A short shaft on the bend axis of a robot's wrist carries a belt pulley outside and a bevel pinion in the greased gear room, with up to 1.9 N m at 6,300 rpm. From the wrist's centre, where a 50 mm cable sleeve crosses, the pinion (bore 12 mm, key 4 x 4 x 14) ends in a shim at 50 mm, ball bearings 15 x 32 x 9 lie at 50 to 59 and 85 to 94 mm, an 18 mm lip seal at 75 to 82 mm, and the pulley (bore 14 mm, key 5 x 5 x 18) at 98.5 to 121 mm. The bearings' inner rings are the tight ones; build 400 a year.

The load is small: 1.9 N m gives under 6 MPa of shear in a plain 12 mm section. The seal decides the steel. Its lip runs at π × 18 × 6,300/60,000 = 5.9 m/s, so it needs a hard, ground track, and 42CrMo4 can be hardened there.

The shaft is turned, and its journals and track are ground. It begins at 30 mm, 5 mm clear of the sleeve, and ends flush with the pulley at 121 mm. The diameter grows from both ends to 18 mm between the bearings, so each inner ring is pressed on from its own side against a shoulder.

The journals are 15.01 mm, a light press fit. From 82.5 mm the track falls away in a cone, whose foot at 85 mm is the outer bearing's shoulder. The seal's lip wants a start of 16 mm or less, but that would leave the bearing at least 1 mm short of the 17 mm shoulder that it needs, so the foot is 17 mm. The lip can be cut on such an edge, so the seal goes on over a smooth fitting sleeve, 17.3 mm outside and 15.1 mm inside, with a closed, tapered nose, which is pushed up against that shoulder and covers its edge. Two round-ended keyways take the keys.

The model, in build123d:

```python
"""Bevel shaft."""

import math
from typing import NamedTuple
from build123d import *

LEAD_IN = 0.5
PLAY = 0.04
TIGHT = 0.02


class Motor(NamedTuple):
    """An AC servo with brake and encoder, by its catalogue sizes"""
    square: float
    flange: float
    pilot: float
    pilot_height: float
    circle: float
    screw: int
    shaft: float
    shaft_length: float
    stator: float  # these three are lengths from the flange face
    brake: float
    length: float
    key: tuple  # DIN 6885: width, height, length


MOTOR_400W = Motor(60, 7, 50, 3, 70, 4, 14, 30, 76, 106, 130, (5, 5, 18))
TRAY_Y = 96
PULLEY_FLANGE = 3
PULLEY_FACE = 10.5
PULLEY_GAP = 8.5  # from the motor's face
TRUNNION_Y = (47, 94)
SHAFT_BEARING = (15, 32, 9)
BEVEL_SEAL = 18, 28, 7  # between the bearings of the bevel shaft
BEVEL_BORE = 12


def point(way, level, spot):
    """A spot (x, y), (x, z) or (y, z) on the face that lies across way at level."""
    return Vector(*spot[:"XYZ".index(way[1])], level, *spot["XYZ".index(way[1]):])


def profile(start, outside, inside=(), edge=LEAD_IN):
    """The half section (r, z) of a round piece, with its outer corners chamfered. outside, inside: steps (diameter, up to z) from start."""
    def side(steps):
        return [(d / 2, z) for (d, to), since in zip(steps, [start, *(s[1] for s in steps)]) for z in (since, to)]
    loop, out = side(outside) + side(inside or [(0, outside[-1][1])])[::-1], []
    for a, b, c in zip(loop[-1:] + loop, loop, loop[1:] + loop[:1]):
        before, after = math.dist(a, b), math.dist(b, c)
        if edge and b[0] and (b[0] - a[0]) * (c[1] - b[1]) > (b[1] - a[1]) * (c[0] - b[0]) and min(before, after) > 2 * edge:
            out += [tuple(q + (p - q) * edge / way for p, q in zip(end, b)) for end, way in ((a, before), (c, after))]
        else:
            out.append(b)
    return out


def turned(points, place=Location()):
    """The solid of revolution of a half section, about the z of place."""
    with BuildPart() as round_part:
        with BuildSketch(Plane.XZ):
            Polygon(*points, align=None)
        revolve(axis=Axis.Z)
    return round_part.part.solid().moved(place)


def outline(points, radius=0):
    """A flat face through corners (x, y) or (x, y, radius)."""
    with BuildSketch() as sketch:
        Polygon(*[p[:2] for p in points], align=None)
        for p in points:
            if r := p[2] if len(p) > 2 else radius:
                fillet(sketch.vertices().sort_by_distance(p[:2])[0], r)
    face = sketch.sketch.face()
    return face if face.normal_at().Z > 0 else -face


ACROSS = {"X": Plane.YZ, "Y": Plane.XZ, "Z": Plane.XY}


def laid_on(face, axis, level):
    """A flat face, drawn in (x, y), (x, z) or (y, z), at that level on the axis."""
    return Pos(point("+" + axis, level, (0, 0))) * (ACROSS[axis] * face)


def prism(face, axis, start, end):
    return Solid.extrude(laid_on(face, axis, start), point("+" + axis, end - start, (0, 0)))


def span(xs, ys, radius=0):
    return outline([(xs[0], ys[0]), (xs[1], ys[0]), (xs[1], ys[1]), (xs[0], ys[1])], radius)


def key_solid(shaft, key, middle, over=0):
    """A round-ended key as it lies in its shaft, on the +x side."""
    floor = shaft / 2 - 0.6 * key[1]
    return prism(span((-key[0] / 2, key[0] / 2), (middle - key[2] / 2, middle + key[2] / 2), key[0] / 2 - 0.01), "X", floor, floor + key[1] + over)


SHAFT_SEATS = (TRUNNION_Y[0] + 3, TRUNNION_Y[1] - SHAFT_BEARING[2])
BEVEL_SEAL_Y = SHAFT_SEATS[1] - BEVEL_SEAL[2] - 3  # its lip looks toward the gears; the room before it is packed with grease
SHAFT_JOURNAL = SHAFT_BEARING[0] + TIGHT / 2
BELT_Y = TRAY_Y + PULLEY_GAP + PULLEY_FLANGE  # where the teeth of the wrist pulleys begin
TWIST_PULLEY_Y, BEVEL_KEY, BEVEL_KEY_Y, TWIST_KEY_Y = BELT_Y + PULLEY_FACE + PULLEY_FLANGE, (4, 4, 14), 39, 108
BEVEL_SHAFT = profile(30, [(BEVEL_BORE, SHAFT_SEATS[0]), (SHAFT_JOURNAL, SHAFT_SEATS[0] + SHAFT_BEARING[2]), (BEVEL_SEAL[0], SHAFT_SEATS[1]),
                           (SHAFT_JOURNAL, TRUNNION_Y[1] + 2), (MOTOR_400W.shaft - PLAY / 2, TWIST_PULLEY_Y)], edge=0.3)
BEVEL_TRACK = BEVEL_SEAL_Y - 2, SHAFT_SEATS[1] - 2.5  # hardened and ground; its cone ends at 17, the bearing's shoulder, and the lip goes on over a fitting sleeve
BEVEL_SHAFT = [(r, BEVEL_TRACK[1]) if z == SHAFT_SEATS[1] - 0.3 else (r - 0.2, z) if z == SHAFT_SEATS[1] and r > SHAFT_JOURNAL / 2 else (r, z) for r, z in BEVEL_SHAFT]
SHAFT_KEYS = [(BEVEL_BORE, BEVEL_KEY, BEVEL_KEY_Y), (MOTOR_400W.shaft, MOTOR_400W.key, TWIST_KEY_Y)]

with BuildPart() as shaft:
    add(turned(BEVEL_SHAFT))
    add([key_solid(*key, over=1) for key in SHAFT_KEYS], mode=Mode.SUBTRACT)

result = shaft.part
```
